- Extends one end of a bogie to carry a coupling post and two side guide rollers.
- Datum: bogie's middle, y along it; the plate lies on the bogie's flat back.
- Bogie: aluminium channel, 150 mm wide, ending at y 750. M8 threads at x ±30, y 640 and 725.
- Post: 40 mm square, 202 mm tall, centred at y 850. One M8 screw enters it from below; two angles beside it take M6 screws at y 810 and 890.
- Guide rollers hang on 24 mm studs at x ±141.8, y 720, each held by an M10 screw from above. The +x stud's thread is 1 mm off its centre, towards +y.
- Loads: 2 kN along y and 1 kN sideways at the post, up to 195 mm above the plate; 1 kN sideways at each roller, 66 mm below it.
- Outdoors. Six a year.

One flat plate can do both jobs: a tongue for the post and two arms for the rollers. Aluminium 6061-T6 is strong enough, takes threads and doesn't rust. At six a year the outline is laser-cut, and the holes are drilled in a jig because they place the rollers.

The post's force sets the thickness. 2 kN at 195 mm, plus half the plate, bends the 90 mm tongue with 400 N m. Across the 6 mm hole at y 810, with 12 mm of thickness, that is about 200 MPa. The post's 1 kN sideways also twists the tongue with 200 N m, which adds 55 MPa of shear; together they make about 220 MPa, against a yield of 240. It holds, with little in hand.

The arms are 56 mm wide and span 330 mm. A roller's 1 kN, 72 mm below the plate's middle, gives 67 MPa there, across the 11 mm screw hole.

The plate runs from y 620 to 925, so 130 mm of it lies on the bogie. The +x stud hole is at y 721, which puts the roller level with its partner when the stud is at mid-adjustment. All corners are rounded to 10 mm.

The part in FreeCAD (millimetres):

```python
"""Nose plate."""

import FreeCAD as App
import Part
from FreeCAD import Vector

CLEAR = {3: 3.4, 4: 4.5, 5: 5.5, 6: 6.6, 8: 9, 10: 11, 12: 13}
PROFILE = 40
LANE_W = 224
GUIDE_D = 60
GUIDE_Y = 720
GUIDE_PRELOAD = 0.2
STUD_THROW = 1
NOSE_T, NOSE_W, NOSE_ARM, NOSE_ROOT, NOSE_TIP = 12, 90, (330, 56), 620, 925
GUIDE_X = (LANE_W + GUIDE_D) / 2 - GUIDE_PRELOAD
NOSE_HOLES = [(sx * 30, y) for y in (640, 725) for sx in (-1, 1)]
POST_Y = 850
ANGLE_HOLE = PROFILE / 2
NOSE_STUD_HOLES = [(-GUIDE_X, GUIDE_Y), (GUIDE_X, GUIDE_Y + STUD_THROW)]
NOSE_ANGLE_HOLES = [(0, POST_Y + s * (PROFILE / 2 + ANGLE_HOLE)) for s in (-1, 1)]


def make_nose_plate():
    """Drawn at its place along the bogie: the arms carry the guide rollers and the tongue carries the post."""
    tongue = Part.makeBox(NOSE_W, NOSE_TIP - NOSE_ROOT, NOSE_T, Vector(-NOSE_W / 2, NOSE_ROOT, 0))
    arm_l, arm_w = NOSE_ARM
    arms = Part.makeBox(arm_l, arm_w, NOSE_T, Vector(-arm_l / 2, GUIDE_Y - arm_w / 2, 0))
    plate = tongue.fuse(arms).removeSplitter()
    plate = plate.makeFillet(10, [e for e in plate.Edges if e.BoundBox.ZLength > NOSE_T / 2])

    holes = []
    for points, radius in (
        (NOSE_HOLES + [(0, POST_Y)], CLEAR[8] / 2),
        (NOSE_STUD_HOLES, CLEAR[10] / 2),
        (NOSE_ANGLE_HOLES, 3),
    ):
        for x, y in points:
            holes.append(Part.makeCylinder(radius, NOSE_T + 2, Vector(x, y, -1)))
    return plate.cut(holes)


result = make_nose_plate()
Part.show(result)
```
